Where two suction hoses join under a boom, a plastic clamp body, 116 mm wide and 30 mm long, grips the Y-piece and is held up by two M8 screws 90 mm apart across the boom. This part fixes those screws to the underside of the boom, a 101.6 mm square steel tube with a 3 mm wall; the screws come from below and reach 8 mm past the clamp's top face. Filled hoses and Y-piece weigh about 10 kg, and slewing can tug them with some 300 N in any direction, in salt spray, on 300 machines a year.

An M8 thread cut straight into the boom's 3 mm wall would have little more than two turns. They would hold some 10 kN, far more than a tug brings, but leave little in hand when the screw is drawn tight. And 45 mm from the middle the hole would cut 1.2 mm into the tube's side wall. A welded plate gives the threads depth. At 9.5 mm it takes the full 8 mm of screw and leaves 1.5 mm before the end meets the tube.

The plate is 116 × 32 mm, so the clamp body is backed over its whole face and can't rock. It is wider than the boom by about 7 mm a side, because the screws stand 45 mm from the middle, right at the edge of the tube's flat.

It is S355, laser-cut with 3 mm corners, tapped and welded under the tube. Rivet nuts in the boom would need holes in a tube that bends at this point; the plate needs none.

The model, in CadQuery:

```python
"""Junction plate."""

import cadquery as cq

T10 = 9.53
SIDES = (-1, 1)  # left, right
JUNCTION_BOLT = 45

result = (
    cq.Workplane("XY")
    .box(2 * (JUNCTION_BOLT + 13), 32, T10, centered=(True, True, False))
    .edges("|Z")
    .fillet(3)
    .cut(
        cq.Workplane("XY")
        .pushPoints([(s * JUNCTION_BOLT, 0) for s in SIDES])
        .circle(8 / 2)
        .extrude(T10)
    )
)
```
